In the free-running pedestal of a welding positioner, this upright wall carries the bearing of the turning frame. Sizes are from the bearing's axis.

- It is welded to a foot 735 mm below, a top plate 148 mm above, and side walls 390 mm apart.
- A self-aligning bearing unit sits behind it on a 3 mm insulating pad, with four M16 × 45 bolts at 143 mm square. The bolts pass through 29 mm before they reach the wall.
- A 60 mm shaft passes through. An 80 mm boss ends level with the wall's front, and is pushed 10 mm further in during assembly. Both are at the welding potential and need at least 4 mm of air.
- The load is up to 6 kN downward, 32 mm behind the wall.
- 200 a year; painted, used indoors.

The bearing aligns itself, so the wall needs no bored seat, only a flat face and good threads. That allows a laser-cut S235 plate of 390 × 883 mm.

Thickness follows from the bolts. An M16 × 45 has 16 mm left after its 29 mm stack, one full diameter, and a 20 mm plate takes all of it. Threads in the plate save nuts on the frame's side. They are cut after the pedestal is welded, so that heat can't pull the pattern out of place.

At 60 N m each bolt clamps with 60 / (0.2 × 0.016) = 18.8 kN. Four of them hold 7.5 kN by friction at 0.1, more than the 6 kN load.

The central hole is 90 mm. It leaves 5 mm of air round the live boss, also when that is pushed in, and 15 mm round the shaft.

The part in build123d (millimetres):

```python
"""Tail seat plate."""

from build123d import *

AXIS_HEIGHT = 840


def grid(xs, ys):
    return [(x, y) for x in xs for y in ys]


def both(value):
    return -value, value


PEDESTAL_W = 400
PEDESTAL_TOP = 1000
WALL = 5
SEAT_T = 20
TOP_T = 12
FOOT_T = 11
PLATE_T = 10  # anchor plates, between the floor and the beam
BEAM_TUBE = 70
BEAM_TOP = PLATE_T + BEAM_TUBE
PAD_T = 14
FOOT_TOP = BEAM_TOP + PAD_T + FOOT_T
SHELL_H = PEDESTAL_TOP - TOP_T - FOOT_TOP
INSIDE_W = PEDESTAL_W - 2 * WALL
TAIL_HOLE = 90
UCF_BOLT_PITCH = 143
BEARING_BOLTS = grid(both(UCF_BOLT_PITCH / 2), both(UCF_BOLT_PITCH / 2))
SEAT_FROM = FOOT_TOP - AXIS_HEIGHT
UP = (Align.CENTER, Align.CENTER, Align.MIN)


def bore(points, d, start, end):
    """Holes along z through the part that is being built."""
    with Locations(*[(x, y, start) for x, y in points]):
        Cylinder(d / 2, end - start, align=UP, mode=Mode.SUBTRACT)


with BuildPart() as plate:
    with BuildSketch():
        with Locations((0, SEAT_FROM)):
            Rectangle(INSIDE_W, SHELL_H, align=(Align.CENTER, Align.MIN))
    extrude(amount=-SEAT_T)
    bore([(0, 0)], TAIL_HOLE, -SEAT_T, 0)
    bore(BEARING_BOLTS, 16, -SEAT_T, 0)

result = plate.part
```
